The cap over our robot's laser scanner must slide 1.5 mm rearward when furniture knocks it, and press a switch. You design the piece under the deck that holds the cap down and works the switch.

Datum is the scanner's axis at the deck's underside, y to the rear. The ABS deck is 2.5 mm thick. Four slots, 4.9 mm wide, let 4.6 mm rounds slide from a radius of 32.2 mm at 30, 150, 210 and 330 degrees, 1.5 mm to the rear. Above each, a post of the cap ends level with the deck's top, 5.8 mm across with a 1.85 mm pilot hole.

A 54 mm scanner head spins inside. The scanner's fixed 6 mm bosses stand at radius 39, at 25, 115, 205 and 295 degrees; its belt runs 3.1 mm below the deck. The switch's plunger tip is at x 16, y 38, 4.2 to 7.2 mm below the deck. There it is already pressed in by 0.3 of its 2.5 mm travel; it trips at 0.8 mm, and its spring pushes back with 0.35 N. A knock is about 110 N. 200,000 a year.

Acetal slides well on the ABS deck, and a flat ring moulds in a plain two-part tool.

The ring is 1.6 mm thick and 68 mm across. Its 57.6 mm opening still clears the spinning head by 0.3 mm when the ring has moved 1.5 mm. Local lobes of 6.2 mm carry four pins of 4.6 mm, which stand up through the slots and meet the cap's posts. The pins are 2.7 mm tall and the deck is 2.5 mm thick, so the screws clamp pin to post and leave 0.2 mm for sliding. Screws pass through 2.6 mm holes from below.

The slots' ends stop the cap. Shared by four pins, 110 N is 27.5 N each, or 27.5 / (4.6 x 2.5) = 2.4 MPa on the pin's side.

A finger 6 mm wide and 2 mm thick reaches 5.4 mm down from the ring and covers the plunger's full height. The switch's own spring then returns the cap.

The part in FreeCAD (millimetres):

```python
"""Turret ring. Screwed to the cap from under the deck; a knock on the cap slides it back, and its finger presses the switch.
The scanner's axis stands at x 0, y -62 here, and the deck's underside at z 77.5."""

import FreeCAD as App
import Part
from FreeCAD import Vector
from math import cos, radians, sin, tan


def toward(centre, radius, angle):
    return centre[0] + radius * cos(radians(angle)), centre[1] + radius * sin(radians(angle))


SHELL = 2.5
WALL = 2.0
LOW_DRAFT = 0.6
SMALL_CLEAR = 2.6
DECK_Z = 80
DECK_UNDER = DECK_Z - SHELL
SWITCH_H = 5
SCANNER = (0, -62)
HEAD_D = 54
PILLARS, PILLAR_D, TURRET_PIN_D = [toward(SCANNER, 32.2, a) for a in (30, 150, 210, 330)], 5.8, 4.6
TURRET_BUMP = 1.5
TURRET_RING_Z = (DECK_UNDER - 1.8, DECK_UNDER - 0.2)
TURRET_FINGER = (16, -24)
TURRET_SWITCH_TOP = DECK_UNDER - 3.2


def rect(x0, x1, y0, y1, z):
    return Part.makePolygon([Vector(x0, y0, z), Vector(x1, y0, z), Vector(x1, y1, z), Vector(x0, y1, z), Vector(x0, y0, z)])


def discs(d, centres, z0, z1):
    return [Part.makeCylinder(d / 2, z1 - z0, Vector(cx, cy, z0)) for cx, cy in centres]


(low, top), (x, y) = TURRET_RING_Z, TURRET_FINGER

ring = discs(68, [SCANNER], low, top)[0]
arm = Part.makeBox(6, 10, top - low, Vector(x - 3, y - 10, low))
ring = ring.multiFuse(discs(PILLAR_D + 0.4, PILLARS, low, top) + [arm])
ring = ring.cut(discs(HEAD_D + 2 * TURRET_BUMP + 0.6, [SCANNER], low, top)[0]).removeSplitter()

pins = discs(TURRET_PIN_D, PILLARS, top, DECK_Z)

# The finger narrows downwards by the draft.
tip = TURRET_SWITCH_TOP - SWITCH_H + 1
inset = (low - tip) * tan(radians(LOW_DRAFT))
finger = Part.makeLoft([
    rect(x - 3 + inset, x + 3 - inset, y - WALL + inset, y - inset, tip),
    rect(x - 3, x + 3, y - WALL, y, low),
], True, True)

ring = ring.multiFuse(pins + [finger]).removeSplitter()
for hole in discs(SMALL_CLEAR, PILLARS, low, DECK_Z):
    ring = ring.cut(hole)

result = ring.removeSplitter()
Part.show(result)
```
